- Carries light from two status LEDs on a circuit board to a small dot in the top of a metal case.
- Datum: the flat lower end of a boss inside the case, on the bore's axis; heights count upwards.
- Bore: Ø2.4 mm up to 6.9 mm, then a conical drill point into a Ø1.3 mm hole that opens at the top face, 8.9 mm up.
- The boss is 5 mm wide at the datum.
- The board's face is 2.2 mm below the datum, and the LEDs stand on it.
- The pipe goes in from inside, with the case upside down. It must find the small hole unaided and stay in for good.
- Nothing may stand proud of the top face.
- No load; up to about 70 °C.
- 50,000 a year.

Clear polycarbonate stands the heat and moulds cheaply at 50,000 a year. The mould is a simple two-plate one, parted at the collar's seat. The gate is on the collar's rim, away from the faces that light passes through.

A Ø4 mm collar, 1 mm thick, sits on the boss and takes the glue. It leaves 1.2 mm above the board for the LEDs. The shank is Ø2.3 mm at the seat, 0.05 mm clear of the bore all round, and stops 0.2 mm short of the bore's end so that the collar always seats first.

The last 2 mm is a Ø1.1 mm tip, which the drill point guides into the Ø1.3 mm hole. It ends 0.2 mm below the top face, out of reach of scratches. Shank and tip taper by 0.6° for release.

CAD program (OpenSCAD, mm):

```openscad
// Light pipe. z = 0 is the collar's seat.

$fn = 96;

HEIGHT = 17.5;
ROOF = 2;
DOT_SUNK = 0.2;
PIPE_D = 2.3;
TIP_D = 1.1;
PIPE_Z = 8.6;
PIPE_DRAFT = 0.6;
COLLAR_D = 4;
COLLAR_T = 1;
COLLAR_DRAFT = 3;

shank = HEIGHT - ROOF - PIPE_Z - 0.2;
top = HEIGHT - DOT_SUNK - PIPE_Z;
pipe_slope = tan(PIPE_DRAFT);
collar_slope = tan(COLLAR_DRAFT);

// Half section, radius along x and height along z
module half_section() {
    polygon([
        [0, -COLLAR_T],
        [COLLAR_D / 2 - COLLAR_T * collar_slope, -COLLAR_T],
        [COLLAR_D / 2, 0],
        [PIPE_D / 2, 0],
        [PIPE_D / 2 - shank * pipe_slope, shank],
        [TIP_D / 2, shank],
        [TIP_D / 2 - (top - shank) * pipe_slope, top],
        [0, top],
    ]);
}

module pipe() {
    rotate_extrude() half_section();
}

pipe();
```
